This spring turns a hub's shift sleeve back and takes up the gear cable. The sleeve turns 91 degrees on a fixed 16 mm axle. Over that travel the torque should stay between 0.15 and 0.6 N m.

Datum: the inner face of a fixed cone; all heights are below it. The space runs from 0 to 12.4 mm, where another spring lies. The sleeve is 18.6 mm across and has an upright slit, 2.7 mm wide, for one end. The other end goes into a slot in the axle, 1.8 mm wide and 1.6 mm deep, within 1.8 mm of the cone; the sleeve's edge there is 2.6 mm down. Two opposite legs of the sleeve, each 35 degrees wide, run on through the cone, and the slit lies along the anticlockwise edge of one of them, seen from the cone. At rest that edge is 117.5 degrees clockwise of the axle's slot. A part turns round it all, with a 28 mm bore that narrows to 26.2 mm in the top 1.5 mm.

Shifting turns the sleeve anticlockwise, seen from the cone. Greased; 50,000 a year.

A nearly even torque over 91 degrees asks for many turns and a large preload. With 1.6 mm wire, a mean radius of 11.1 mm and 5.6 turns, the rate is 206,000 × 1.6⁴/(64 × 22.2 × 5.6) = 0.17 N m per radian. Wound up by 85 degrees at rest it gives 0.25 N m, and 0.52 N m at the end of travel. The stress is then about 1,290 MPa, which suits DH spring wire, stress relieved.

The coil is left-handed, so shifting winds it tighter. Its radius shrinks by about 0.5 mm, which still leaves it larger than the sleeve, though the hooks draw it against one side. The pitch is 1.9 mm, which leaves 0.3 mm between turns so that they do not rub, and fills the height available.

Both ends are hooks bent inward. The lower one passes through the sleeve's slit to the axle's surface. The upper one reaches 1.5 mm deeper, into the axle's slot.

The part in FreeCAD (millimetres):

```python
"""Return spring. From the sleeve to the axle. Drawn as fitted at rest, wound up by 85 degrees: free, it has 85 degrees less coil and a mean radius of 11.6 mm. z points up to the cone, whose inner face is at z = 44. It is wound on the sleeve beforehand, and its upper hook waits behind a leg until it enters its slot."""

from math import asin, atan2, cos, degrees, radians, sin
import FreeCAD as App
import Part
from FreeCAD import Vector

AXLE_R = 8
RUN = 0.1
LEG_FRONT = 152.5
COIL_R = 11.1
COIL_PITCH = 1.9
HOOK_R = 2.2
HOOK_TIP_R = AXLE_R
HOOK_SLOT_R = 6.4
RETURN_WIRE = 1.6
RETURN_TURNS = 5.5
RETURN_Z = 32.4


def polar(r, angle, centre=(0, 0)):
    return centre[0] + r * cos(radians(angle)), centre[1] + r * sin(radians(angle))


def coil(wire, first, last, z, last_r=HOOK_TIP_R):
    """A torsion spring between hooks that point at the axis from these angles: its wire, hand, coiled angle and tips."""
    angle = abs(last - first) - 2 * HOOK_TURN
    return wire, 1 if last > first else -1, angle, Vector(*polar(HOOK_TIP_R, first), z), Vector(*polar(last_r, last), z + COIL_PITCH * angle / 360)


HOOK_TURN = degrees(asin(HOOK_R / (COIL_R - HOOK_R)))
KNEE_R = polar(COIL_R - HOOK_R, HOOK_TURN)[0]
RETURN_LAP = degrees(RETURN_WIRE / 2 / AXLE_R)
RETURN_COIL = coil(RETURN_WIRE, LEG_FRONT + RETURN_LAP, 90 - 360 * RETURN_TURNS, RETURN_Z, HOOK_SLOT_R + RUN)


def hook(tip, end):
    outward = Vector(tip.x, tip.y, 0).normalize()
    knee = outward * KNEE_R + Vector(0, 0, tip.z)
    centre = end - Vector(end.x, end.y, 0).normalize() * HOOK_R
    middle = centre + (knee + end - centre * 2).normalize() * HOOK_R
    return [Part.LineSegment(tip, knee).toShape(), Part.Arc(knee, middle, end).toShape()]


def torsion_spring(wire, hand, angle, first, last):
    start = degrees(atan2(first.y, first.x)) + hand * HOOK_TURN
    helix = Part.makeHelix(COIL_PITCH, COIL_PITCH * angle / 360, COIL_R, 0, hand < 0)
    helix.Placement = App.Placement(Vector(0, 0, first.z), App.Rotation(Vector(0, 0, 1), start))
    helix = helix.Edges[0]
    lower = hook(first, helix.Vertexes[0].Point)
    upper = hook(last, helix.Vertexes[-1].Point)
    path = Part.Wire(lower + [helix] + upper[::-1])
    profile = Part.Wire(Part.Circle(first, Vector(first.x, first.y, 0), wire / 2).toShape())
    return path.makePipeShell([profile], True, True)


result = torsion_spring(*RETURN_COIL)
Part.show(result)
```
